Cameras of up to 1.5 kg slide into this receiver under the nose of a drone, and must stay there without play. The camera's slide is 40 mm wide at its top, with 60° flanks, and enters from the front, -y. The receiver's top face, z = 0, meets a 3 mm plastic frame with 3.4 mm holes at (±12, -17) and (±12, 10) mm. A power and data socket, 18 mm wide and 4 mm high, faces the slide from behind, held by M3 screws at (±5, 21) mm. An M5 spring plunger with a 3 mm pin catches the slide from the side. Use is outdoors, with frequent changes; 300 a year.

Frequent changes would wear a plastic groove, so I mill this from 6061 flat bar; a dovetail cutter undercuts the flanks.

The body is 52 × 50 × 13.3 mm. Its roof is 6.5 mm thick, which gives the six M3 threads their length. The groove below is 6.8 mm deep, 40.2 mm wide at the roof and about 32 mm at its mouth. At 40 mm it would be exactly as wide as the slide, which leaves no clearance to slide in by; the extra 0.2 mm gives 0.1 mm on each side. At least 5.9 mm of metal stands beside it, far more than 15 N needs.

The groove is open only to the front and ends at y = 17 mm, so the slide meets a solid end. The cutter leaves this end sloped like the flanks, with corners of 10 mm radius at the roof. The slide's rear end must have the same slope and corners; a square one would jam about 9 mm short. An 18.2 mm channel runs on behind it for the socket. The socket's face stands forward of the groove's end, at y = 13 mm, so the middle 18.5 mm of the slide's end must be cut back 4 mm from its top edge, all but the plug. The model holds only the receiver, so it still lacks these changes to the slide.

Two threaded holes enter from the sides at y = -4 mm: M5 for the plunger that catches the slide, and M4 opposite for a screw that takes up the play.

The model, in build123d:

```python
"""Dovetail. A payload slides in from the front, meets the socket and the groove's end, and is caught by the plunger; the side screw takes up its play."""

import math
from build123d import *

def tan(angle):
    return math.tan(math.radians(angle))


def grid(xs, ys):
    return [(x, y) for x in xs for y in ys]


def both(value):
    return (-value, value)


DOVETAIL_SIZE, DOVETAIL_W, DOVETAIL_DEPTH, DOVETAIL_ANGLE, DOVETAIL_SCREWS = (52, 50, 13.3), 40.2, 6.8, 60, grid(both(12), (-17, 10))  # the groove is 0.2 wider than the slide
DOVETAIL_END, DOVETAIL_CORNER, DOVETAIL_ROOF = 17, 6.1, 6.5  # the groove is open to the front only
PLUNGER_Y = -4
BUS_SOCKET = (18, 4)
BUS_SOCKET_SCREWS = grid(both(5), (21,))
DOWN = (Align.CENTER, Align.CENTER, Align.MAX)


def level(z):
    return Plane.XY.offset(z)


def under(z):
    """A face that looks down; y runs the other way on it."""
    return Plane((0, 0, z), x_dir=(1, 0, 0), z_dir=(0, 0, -1))


def drill(plane, points, diameter, depth, lead=0):
    with Locations(plane), Locations(*points):
        Cylinder(diameter / 2, depth, align=DOWN, mode=Mode.SUBTRACT)
        if lead:
            Cone(diameter / 2, diameter / 2 + lead, lead, align=DOWN, mode=Mode.SUBTRACT)


LOCK_SCREW, PLUNGER = [Pos(side * DOVETAIL_SIZE[0] / 2, PLUNGER_Y, -DOVETAIL_ROOF - 2.6) * Rot(0, 90 * side, 0) for side in (1, -1)]

width, length, height = DOVETAIL_SIZE
with BuildPart() as dovetail:
    with BuildSketch():
        RectangleRounded(width, length, 2)
    extrude(amount=-height)
    with BuildSketch(under(-DOVETAIL_ROOF)), Locations((0, length - DOVETAIL_END)):
        RectangleRounded(DOVETAIL_W, 2 * length, DOVETAIL_CORNER + DOVETAIL_DEPTH / tan(DOVETAIL_ANGLE))
    extrude(amount=DOVETAIL_DEPTH, taper=90 - DOVETAIL_ANGLE, mode=Mode.SUBTRACT)
    with Locations((0, length / 2, -DOVETAIL_ROOF)):
        Box(BUS_SOCKET[0] + 0.2, length, DOVETAIL_DEPTH, align=DOWN, mode=Mode.SUBTRACT)
    drill(level(0), DOVETAIL_SCREWS + BUS_SOCKET_SCREWS, 3, DOVETAIL_ROOF)
    for side, size in ((LOCK_SCREW, 4), (PLUNGER, 5)):
        drill(Plane(side), [(0, 0)], size, 10)

result = dovetail.part
```
